- Upper housing of a bench thermal cycler, holding its touch screen. It must come off for service with the lid in place.
- Datum: centre line, body's front, bench.
- Base: 260 x 399 mm outside; edge, with a 1.4 x 2 mm lip that ends at y = 277 on both flanks, rises from z = 51 (front) to 94 (rear); screw towers end at z = 120, x = 0 and ±116, y = 16.
- Screen: 154 x 86 mm visible, centred at y = 74, z = 172.7, tilted 19°. Its frame lies 5 mm below the outer face, behind 3 mm foam to be squeezed to 2 mm.
- Screen bracket: screws from below at x = ±60, (y 16.6, z 138.1) and (y 142.4, z 175.2).
- Deck: 210 mm wide, from y = 184.5 to the rear, top at z = 175. Its front and side ledges, at z = 170, carry 3 mm foam, squeezed to 2 mm.
- Lid nose: 40 mm radius about y = 184, z = 216, reaching forward to y = 149.
- Rear panel: from y = 399.6, screws at (±114.5, z 168).
- USB port: right flank, y = 73, z = 150; sticks up to 23 x 12 mm.
- Mains inside.
- 2,000 yearly.

The lid's nose overhangs the deck's front edge by 35 mm, so this cover cannot lift straight off. I leave its top open 211 mm wide behind the screen, and its rear open too, so that it slides off forward past the deck.

It is injection moulded in PC-ABS, V0 grade because it encloses mains. The 3 mm wall sets both seals: it leaves 2 mm for the foam at the screen and 2 mm above the deck's ledges.

The screen face slopes at 19 degrees, but the mould opens vertically. The window's edges are therefore bevelled at 21 degrees, which leaves 2 degrees of draft on the steepest one. The bracket's bosses stand vertical for the same reason. The USB opening and the two rear screw holes lie across that direction and need slides, at the right flank and at the rear. A shallow recess round the USB opening takes the stick's body. It narrows from 23.9 x 12.9 mm at the skin to 23.8 x 12.8 mm at its floor, which leaves a 23 x 12 mm stick 0.4 mm all round; drawn at the stick's own size, it would end 0.2 mm too small.

Behind the screen, the top is hollowed to a 41 mm radius, 1 mm clear of the lid's nose. The front and rear screws enter from below and behind, out of sight.

CAD program (CadQuery, mm):

```python
"""Shell. x = 0 is the centre line and z = 0 the bench, but y = 0 lies 200 mm behind the body's front."""

import math
import cadquery as cq

SIDES = (-1, 1)
WALL = 3
DRAFT = 0.75
PIN_DRAFT = 0.6
BOSS = 6.2
PILOT = 2.4
HALF, FRONT, REAR, WAIST = 130, -200, 199, 70  # the plan has these sizes at the height WAIST
FRONT_R = 17
REAR_R = 7
DECK = 175
SEAM = [(-240, 47.5), (60, 72.5), (140, 92), (240, 95)]
LIP, LIP_END = 2, 80
CHIN_SCREWS, CHIN_TOP = [(x, -184) for x in (-116, 0, 116)], 120
REAR_GAP, REAR_SCREWS = 111, [(x, 168) for x in (-114.5, 114.5)]
SLOPE = cq.Plane((0, -126, 172.7), (1, 0, 0), (0, -math.sin(math.radians(19)), math.cos(math.radians(19))))  # the screen's face
WINDOW = (154, 86)
DISPLAY = (165, 100, 12)
DISPLAY_SEAT = 5
BRACKET_TOP, BRACKET_TAB = -DISPLAY_SEAT - DISPLAY[2], 57
PORT, PORT_AT, PORT_RECESS, PORT_FLOOR = (16, 9), (-8, -21.5), (24, 13), 127.2  # USB-A; the recess takes a memory stick's body of 23 x 12, with room for the draft
PANEL = REAR + 0.6
DECK_HALF = 105
DECK_GAP = 0.5
UNDERSIDE = DECK + 1
NOSE = (-16, UNDERSIDE + 40)


def tan(degrees):
    return math.tan(math.radians(degrees))


def grown(size, margin):
    return size[0] + 2 * margin, size[1] + 2 * margin


BRACKET_ENDS = [SLOPE.toWorldCoords((0, s * BRACKET_TAB, BRACKET_TOP)) for s in SIDES]
SCREEN_SCREWS = [(x, end.y + s * 9, end.z) for x in (-60, 60) for s, end in zip(SIDES, BRACKET_ENDS)]


def rounded(size, radius):
    return cq.Sketch().rect(*size).vertices().fillet(radius).reset()


def drafted(size, radius, z0, z1, at):
    """A rounded block that has its size at z0 and narrows toward z1."""
    return cq.Workplane("XY", origin=(*at, z0)).placeSketch(rounded(size, radius)).extrude(z1 - z0, taper=DRAFT)


def pins(d, z0, z1, at):
    """Bosses or core pins that have the diameter d at z0 and narrow toward z1."""
    return cq.Workplane("XY", origin=(0, 0, z0)).pushPoints(at).circle(d / 2).extrude(z1 - z0, taper=PIN_DRAFT)


def across(profile, x0=-160, x1=160):
    """A side view, drawn in y and z, from x0 to x1."""
    return cq.Workplane("YZ", origin=(x0, 0, 0)).placeSketch(profile).extrude(x1 - x0)


def along(profile, y0, y1):
    """A front view, drawn in x and z, from y0 to y1."""
    return cq.Workplane("XZ", origin=(0, y0, 0)).placeSketch(profile).extrude(y0 - y1)


def outline(*corners):
    """A polygon; a third number rounds that corner."""
    shape = cq.Sketch().polygon([c[:2] for c in corners + corners[:1]])
    for x, y, radius in (c for c in corners if len(c) > 2):
        shape = shape.reset().vertices(cq.NearestToPointSelector((x, y, 0))).fillet(radius)
    return shape.reset()


def tub(inset, z0, z1):
    """The body's plan, drafted from z0 to z1."""
    edge = inset - abs(z0 - WAIST) * tan(DRAFT)
    x, y0, y1, front, rear = HALF - edge, FRONT + edge, REAR - edge, FRONT_R - edge, REAR_R - edge
    plan = outline((-x, y0, front), (x, y0, front), (x, y1, rear), (-x, y1, rear))
    return cq.Workplane("XY", origin=(0, 0, z0)).placeSketch(plan).extrude(z1 - z0, taper=DRAFT)


def under_seam(lift=0):
    (y0, z0), a, b, (y1, z1) = [(y, z + lift) for y, z in SEAM]
    return across(outline((y0, -30), (y1, -30), (y1, z1), (*b, 150 + lift), (*a, 200 - lift), (y0, z0)))


def shell_form(inset):
    foot = SLOPE.toWorldCoords((0, -100, -inset))
    # the hollow under the nose runs from the deck up to the screen's face
    radius = NOSE[1] - DECK + inset
    nose = SLOPE.toLocalCoords(cq.Vector(0, *NOSE))
    crest = SLOPE.toWorldCoords((0, nose.y - math.sqrt(radius**2 - (nose.z + inset) ** 2), -inset))
    side = (
        cq.Workplane("YZ", origin=(-160, 0, 0))
        .moveTo(foot.y, 0)
        .lineTo(210, 0)
        .lineTo(210, DECK - inset)
        .lineTo(NOSE[0], DECK - inset)
        .tangentArcPoint((crest.y, crest.z), relative=False)
        .lineTo(foot.y, foot.z)
        .close()
        .extrude(320)
        .edges(">Z")
        .fillet(2 if inset == WALL else 1.2)
    )
    form = tub(inset, 30, 210).intersect(side)
    if inset == WALL:  # inside, where the top meets the upright walls
        form = form.edges().filter(lambda e: e.Center().z > 140 and abs(e.Center().x) > 100).fillet(WALL / 2)
    return form


def shell_port():
    mouth = HALF + 2
    plane = cq.Plane(SLOPE.toWorldCoords((mouth, *PORT_AT)), SLOPE.yDir, (-1, 0, 0))
    recess = cq.Workplane(plane).placeSketch(rounded(PORT_RECESS, 1.5)).extrude(mouth - PORT_FLOOR, taper=1)
    return recess.union(cq.Workplane(plane).placeSketch(rounded(PORT, 1.5)).extrude(7, taper=1))


def shell_window():
    return cq.Workplane(SLOPE).placeSketch(rounded(grown(WINDOW, 1.2), 2)).extrude(-WALL, taper=21)


bosses = pins(8.6, 160, CHIN_TOP, CHIN_SCREWS)
for x, y, z in SCREEN_SCREWS:
    bosses = bosses.union(pins(BOSS + 0.4, z + 20, z, [(x, y)]))
for x, z in REAR_SCREWS:
    bosses = bosses.union(along(outline((x - 3, z - 3, 2.9), (x + 3, z - 3, 2.9), (x + 3.1, DECK), (x - 3.1, DECK)), REAR - 10, REAR))
bosses = bosses.intersect(shell_form(1))

# the rebate ends at a slanting face
lip_end = LIP_END + 30
rebate = (
    tub(WALL / 2 - 0.1, 30, 210)
    .intersect(under_seam(LIP + 0.3))
    .intersect(across(outline((-240, 0), (lip_end + WAIST / 2, 0), (lip_end - WAIST / 2, 2 * WAIST), (-240, 2 * WAIST))))
)

shell = (
    shell_form(0)
    .edges()
    .filter(lambda e: e.Center().z > 140 and e.Center().y < -55)
    .fillet(1.5)
    .cut(shell_form(WALL))
    .cut(under_seam())
    .cut(rebate)
)
# The top and the rear stay open, so that the shell slides on from the front.
shell = shell.cut(drafted((2 * (DECK_HALF + DECK_GAP), 240), 1, DECK + 1, DECK - 12, (0, NOSE[0] + 120)))
shell = shell.cut(drafted((2 * REAR_GAP + 2, 12), 2, 90, DECK - WALL, (0, REAR)))
shell = shell.union(bosses).cut(shell_window()).cut(shell_port())
shell = shell.cut(pins(3.5, CHIN_TOP, CHIN_TOP + 29.5, CHIN_SCREWS))
for x, y, z in SCREEN_SCREWS:
    top = SLOPE.origin.z + (y - SLOPE.origin.y) * SLOPE.yDir.z / SLOPE.yDir.y - WALL
    shell = shell.cut(pins(PILOT + 0.1, z, top, [(x, y)]))
for x, z in REAR_SCREWS:
    shell = shell.union(cq.Workplane(obj=cq.Solid.makeCone(2.8, 3, 3, cq.Vector(x, PANEL, z), cq.Vector(0, -1, 0))))
shell = shell.cut(cq.Workplane("XZ", origin=(0, PANEL, 0)).pushPoints(REAR_SCREWS).circle(PILOT / 2).extrude(9.5))

result = shell
```
